Design the large pulley for a robot's last wrist joint. It sits on the rear end of a 10 mm steel shaft and takes a 3 mm pitch GT3 belt, 9 mm wide, from a 16-tooth motor pulley. The ratio is 4:1.

From the shaft's end face, going forward: the belt runs from 11 to 20 mm, and a ball bearing's inner ring, 13.8 mm across, stands at 23 mm and must be held off the teeth. The shaft has a 3.5 mm cross hole 5.5 mm from its end, for a dog-point M5 screw. A fixed plate lies 8 mm behind the shaft's end.

Peak torque is 4.4 N m in both directions, at about 350 rpm, in a dry, closed housing. The motor pulley's flanges guide the belt. The gap before the plate is too short to draw the pulley off, so the belt is changed with the pulley in place, over its hub and out through that gap. The pulley comes off only when the shaft is drawn forward out of it, and must go back without play. Quantity: 1,500 a year.

Reversing torque would work a plain set screw loose, so the hub itself is the clamp. It is 36 mm across, slit 2.5 mm wide along the shaft and sawn half free of the toothed rim, so an M5 screw can close the jaw without bending the teeth. The bore is only 0.02 mm over the shaft.

The dog-point screw places the pulley and backs the clamp. If the clamp slipped, the dog would take 4.4 N m / 5 mm = 880 N.

The pulley is turned from 6061-T6. Its 64 grooves are cut with an end mill, which gives them round bottoms, and they run out freely because this pulley needs no flanges. The rim is 60.4 mm across and 10 mm wide for the 9 mm belt. A 13.5 mm boss, 2.5 mm long, touches only the bearing's inner ring.

The part in FreeCAD (millimetres):

```python
"""Shaft pulley 6. z runs forward along the shaft, whose end face is at z = 53."""

import math
import FreeCAD as App
import Part
from FreeCAD import Vector

X, Z = Vector(1, 0, 0), Vector(0, 0, 1)


def pulley_size(teeth):
    return round(teeth * BELT_PITCH / math.pi - 2 * BELT_CORD, 1)


START, END = 53, 76
BELT_PITCH = 3
BELT_CORD = 0.38
GROOVE = 2
GROOVE_DEPTH = 1.2
BELT_LARGE, BELT_WIDTH, BELT_AT = 64, 9, 63.5  # good for 1.3 N m at the motor
CLAMP_FIT, SLIT, SAW_CUT, CLAMP_SEAT = 0.02, 2.5, 1, 7
EDGE = 0.3
HUB_CLAMP = (BELT_AT, START, 10.5)  # the hub's root and free end, and the screw's distance from the axis
SET_SCREW_AT = (58.5, 5, 18)  # along the shaft, radius of the shaft, radius of the hub


def spun(points):
    """A section (radius, height) revolved about z."""
    section = [Vector(r, 0, z) for r, z in points]
    return Part.Face(Part.makePolygon(section + section[:1])).revolve(Vector(), Z, 360)


def contour():
    """The section of the turned piece, with a lead-in on each square outer corner."""
    hub, rim, collar = 36 / 2, pulley_size(BELT_LARGE) / 2, 13.5 / 2
    bore = (10 + CLAMP_FIT) / 2
    front = BELT_AT + BELT_WIDTH + 1
    return [
        (bore + EDGE, START), (hub - EDGE, START), (hub, START + EDGE), (hub, BELT_AT),
        (rim - EDGE, BELT_AT), (rim, BELT_AT + EDGE), (rim, front - EDGE), (rim - EDGE, front),
        (collar, front), (collar, END - EDGE), (collar - EDGE, END),
        (bore + EDGE, END), (bore, END - EDGE), (bore, START + EDGE),
    ]


def belt_grooves():
    """Round-bottomed grooves, open at the rim."""
    r = GROOVE / 2
    bottom = pulley_size(BELT_LARGE) / 2 - GROOVE_DEPTH
    inner, outer = bottom + r, bottom + r + GROOVE
    a, b = Vector(inner, r, BELT_AT), Vector(inner, -r, BELT_AT)
    c, d = Vector(outer, -r, BELT_AT), Vector(outer, r, BELT_AT)
    wire = Part.Wire([
        Part.Arc(a, Vector(bottom, 0, BELT_AT), b).toShape(),
        Part.LineSegment(b, c).toShape(),
        Part.LineSegment(c, d).toShape(),
        Part.LineSegment(d, a).toShape(),
    ])
    groove = Part.Face(wire).extrude(Vector(0, 0, BELT_WIDTH + 1))
    return [groove.rotated(Vector(), Z, i * 360 / BELT_LARGE) for i in range(BELT_LARGE)]


def set_screw_hole():
    height, shaft, hub = SET_SCREW_AT
    return Part.makeCylinder(5 / 2, hub - shaft + 2, Vector(shaft - 1, 0, height), X)


def clamp_holes():
    y, z = HUB_CLAMP[2], SET_SCREW_AT[0]
    return [
        Part.makeCylinder(9 / 2, 13, Vector(CLAMP_SEAT, y, z), X),  # screw head
        Part.makeCylinder(5.5 / 2, CLAMP_SEAT, Vector(0, y, z), X),  # clamp screw
        Part.makeCylinder(5 / 2, 19, Vector(0, y, z), -X),  # clamp thread
    ]


def clamp_slits():
    """The slit lies on +y; the saw frees the jaw on -x."""
    (root, end, _), hub = HUB_CLAMP, SET_SCREW_AT[2] + 1
    return [
        Part.makeBox(SLIT, hub, root - end, Vector(-SLIT / 2, 0, end)),
        Part.makeBox(hub, 2 * hub, SAW_CUT, Vector(-hub, -hub, root - SAW_CUT)),
    ]


piece = spun(contour())
piece = piece.cut(belt_grooves())
for tool in [set_screw_hole()] + clamp_holes() + clamp_slits():
    piece = piece.cut(tool)

result = piece.removeSplitter()
Part.show(result)
```
